We need a floor for a welded control cabinet, 50 a year. It closes the bottom, carries a 3.8 kg computer and lets cables out. Measure x from the cabinet's centre line and y from its front.

- Two side rails of 40 mm steel tube carry it. Their inner faces are at x = ±360, their tops are level, and they will be welded to it.
- The front rail fills y = 0 to 40. An electrical panel hangs at y = 658 and reaches below the floor.
- M30 stems of the levelling feet rise through the floor's level at x = ±340, y = 60 and 640.
- The computer takes four M4 screws at x = ±135, y = 180 and 320, driven from above.
- Nine M20 cable glands sit at y = 470, x = -247, -130, -90, -50, -10, 25, 60, 98 and 135. Their nuts are 24 across flats.

The hall is dry.

The floor is a flat plate with holes, so I laser cut it from 2 mm DC01 sheet, which welds easily to the rails. It is powder coated together with the frame.

It is 740 mm wide and so laps each side rail by 10 mm, enough for a weld. From front to back it runs from y = 44 to 648. That clears the front rail by 4 mm and the hanging panel by 10 mm.

All four corners are cut away beyond x = ±320, in front of y = 80 and behind y = 620. Each M30 stem then has 5 mm of air toward the sheet.

The gland holes are 20.3 mm. At the closest pitch of 35 mm, nuts 27.7 mm over their corners still leave 7 mm between them. The computer's holes are 6 mm, for M4 rivet nuts, because 2 mm of sheet holds too little thread and nobody can reach a loose nut below.

With welded edges and the full width sharing the load, the computer bends the sheet by about 0.9 mm.

CAD program (CadQuery, mm):

```python
"""Cabinet floor."""

import math
import cadquery as cq


def span(size, middle=0):
    return (middle - size / 2, middle + size / 2)


def grid(us, vs):
    return [(u, v) for u in us for v in vs]


RIVET_WALLS = 2
CAB_WIDTH = 800
CAB_DEPTH = 700
TUBE = 40
FOOT_INSET = 60
FEET = grid(span(CAB_WIDTH - 2 * FOOT_INSET), (FOOT_INSET, CAB_DEPTH - FOOT_INSET))
PANEL_Y = CAB_DEPTH - TUBE - 2
FLOOR_GLANDS = grid((-247, -130, -90, -50, -10, 60, 135, 25, 98), [470])
PC_AT = (0, 250)
PC_HOLES = grid(span(270), span(140))

floor = cq.Workplane("XY", origin=(0, TUBE + 4, -2)).box(
    CAB_WIDTH - 60, PANEL_Y - 10 - (TUBE + 4), 2, centered=(True, False, False)
)

# the corners are cut away, for the stems when the feet are wound up
corners = (
    cq.Workplane("XY")
    .pushPoints([(x + math.copysign(30, x), y + math.copysign(30, y - CAB_DEPTH / 2)) for x, y in FEET])
    .rect(100, 100)
    .extrude(-2)
    .edges("|Z")
    .fillet(10)
)
glands = cq.Workplane("XY").pushPoints(FLOOR_GLANDS).circle(20.3 / 2).extrude(-2)
rivets = (
    cq.Workplane("XY")
    .pushPoints([(PC_AT[0] + x, PC_AT[1] + y) for x, y in PC_HOLES])
    .circle((4 + RIVET_WALLS) / 2)
    .extrude(-2)
)

result = floor.cut(corners).cut(glands).cut(rivets)
```
